- Drives the blade shaft of a cable slitter at 114 rpm, from an idler gear beside it.
- Datum: a shoulder on the shaft. From there a 24.97 mm seat runs 39.5 mm to the shaft's end, which is tapped M8. Its key is 8 mm wide and 32 mm long, with its top 15.5 mm from the axis.
- Idler: module 4, 20 teeth, 20°, each flank thinned by 0.25 mm. Its teeth lie 8 to 40 mm from the shoulder. The ratio is 1:1.
- The idler's axis is 80 mm to the side, level with the middle of the shaft's 12 mm vertical travel.
- A lump in the cable can lift one end of the shaft, which then leans up to 1.3° while driving.
- Another gear, 86.6 mm over its tips, turns 90 mm below when the shaft is down.
- Torque: an estimated 28 N m.
- Greased weekly, behind a guard. 300 a year.

This gear has to keep driving while its shaft leans, and straight teeth would then carry on one end only. Each flank is therefore crowned, falling away by 0.22 mm from mid-face to either end. At 1.3° the contact moves about 13 mm from the middle and stays within the 32 mm face.

The lean also shifts the tooth ends sideways by 16 × tan 1.3° = 0.36 mm. Backlash is 0.55 mm at mid-face and 1.0 mm at the ends, so there is 0.5 mm on each side and the teeth do not jam.

Twenty teeth of module 4 give the 1:1 ratio. The tips measure 86.6 mm and clear the gear below by 3.4 mm. An 8 mm hub brings the teeth into line with the idler. At 40 mm overall, the gear stands 0.5 mm beyond the shaft, so an end washer clamps it.

The tooth force is 28 / 0.04 = 700 N, or 745 N square to the flank. The crown gathers it on a patch about 5 mm long: with relative radii of 6.8 mm across the flank and 620 mm along it, Hertz's formula gives about 1100 MPa. Unhardened C45 stands about 550 MPa and would pit; induction hardened to 55 HRC it stands about 1200 MPa, which leaves little to spare. The blank is turned from C45, then hobbed; light extra passes of the same hob make the crown. The teeth are then induction hardened to 55 HRC, and the idler's need the same.

The model, in build123d:

```python
"""Blade gear. z = 0 is the hub side of the teeth; the hub meets the shaft's shoulder at z = -8, and z points to the shaft's end."""

import math
from build123d import *

END_D = 25
KEY_PLAY = 0.04
KEY_CORNER, SHOULDER_FILLET = 0.5, 2  # radii in the keyways and at the shoulders of hardened pieces
EDGE = 0.5  # chamfer on turned edges and on the mouths of bores
MODULE, PRESSURE_ANGLE, ROOT_FILLET = 4, 20, 2.2
PROFILE_SHIFT = -0.17  # the idler's; here it sets only the tip diameter, as the flanks take CROWN_SHIFT
CROWN_SHIFT, CROWN = -0.02, 0.22  # the blade gear's flanks fall away so far toward each end, and bear within their face as the shaft leans
GEAR_TEETH = 20
GEAR_WIDTH = 32
GEAR_HUB_D = 48
GEAR_HUB = 8
GEAR_D = MODULE * GEAR_TEETH
GEAR_LENGTH = GEAR_HUB + GEAR_WIDTH
GEAR_TIP_D = GEAR_D + 2 * MODULE * (1 + PROFILE_SHIFT)
KEYS = {22: (6, 6, 3.5, 2.8), 25: (8, 7, 4, 3.3), 28: (8, 7, 4, 3.3), 40: (12, 8, 5, 3.3)}
PX = (1, 0, 0)
NX = (-1, 0, 0)
PY = (0, 1, 0)
PZ = (0, 0, 1)
DOWN = (Align.CENTER, Align.CENTER, Align.MAX)
SIDES = (-1, 1)


def sin(degrees):
    return math.sin(math.radians(degrees))


def cos(degrees):
    return math.cos(math.radians(degrees))


def tan(degrees):
    return math.tan(math.radians(degrees))


def facing(at, way, turn=0):
    """A place whose z points along way, turned about it."""
    across = PY if way[0] else NX if way[1] > 0 else PX
    return Plane(at, across, way).location * Rot(0, 0, turn)


def drill(d, depth, face, *points):
    """Holes into the face that looks that way."""
    with Locations(*[facing(p, face) for p in points]):
        Cylinder(d / 2, depth, align=DOWN, mode=Mode.SUBTRACT)


def lead_in(builder, d, size):
    """Chamfers both mouths of the bore of that diameter."""
    chamfer([edge for edge in builder.edges().filter_by(GeomType.CIRCLE) if abs(edge.radius - d / 2) < 0.001], size)


def keyway(d, corner=0):
    """A DIN 6885 keyway right through a hub along z, on its +x side."""
    width, _, _, depth = KEYS[d]
    with BuildPart(mode=Mode.PRIVATE) as way:
        Box(d / 2 + depth, width + KEY_PLAY, 200, align=(Align.MIN, Align.CENTER, Align.CENTER))
        if corner:
            fillet(way.edges().filter_by(Axis.Z), corner)
    add(way.part, mode=Mode.SUBTRACT)


def gear_outline(shift=PROFILE_SHIFT, relief=0):
    """Involute teeth, the first one centred on +x; relief comes off each flank."""
    pitch = GEAR_D / 2
    base, root, tip = pitch * cos(PRESSURE_ANGLE), pitch - (1.25 - shift) * MODULE, GEAR_TIP_D / 2
    half_tooth = 90 / GEAR_TEETH + math.degrees((shift * MODULE * tan(PRESSURE_ANGLE) - relief) / pitch)

    def involute(r):
        angle = math.acos(min(base / r, 1))
        return math.degrees(math.tan(angle) - angle)

    def point(r, tooth, flank):
        angle = tooth * 360 / GEAR_TEETH + flank * (half_tooth + involute(pitch) - involute(r))
        return (r * cos(angle), r * sin(angle))

    radii = [base + (tip - base) * (k / 6) ** 1.5 for k in range(7)]
    with BuildSketch(mode=Mode.PRIVATE) as outline:
        with BuildLine():
            for k in range(GEAR_TEETH):
                for flank in SIDES:
                    Line(point(root, k, flank), point(base, k, flank))
                    Spline(*[point(r, k, flank) for r in radii])
                ThreePointArc(point(tip, k, -1), point(tip, k, 0), point(tip, k, 1))
                ThreePointArc(point(root, k, 1), point(root, k + 0.5, 0), point(root, k + 1, -1))
        make_face()
        fillet([v for v in outline.vertices() if math.hypot(v.X, v.Y) < root + 0.01], ROOT_FILLET)  # as the hob leaves it
    return outline.sketch


def gear_hub(gear):
    """The hub under the teeth, and the keyed bore through both."""
    Cylinder(GEAR_HUB_D / 2, GEAR_HUB, align=DOWN)
    chamfer(gear.edges().sort_by(Axis.Z)[0], EDGE)
    fillet(gear.edges().filter_by(GeomType.CIRCLE).sort_by_distance((0, 0, 0))[0], SHOULDER_FILLET)
    drill(END_D, GEAR_LENGTH, PZ, (0, 0, GEAR_WIDTH))
    lead_in(gear, END_D, EDGE)
    keyway(END_D, KEY_CORNER)


with BuildPart() as gear:
    loft([Pos(0, 0, z) * gear_outline(CROWN_SHIFT, relief) for z, relief in ((0, CROWN), (GEAR_WIDTH / 2, 0), (GEAR_WIDTH, CROWN))])
    gear_hub(gear)

result = gear.part
```
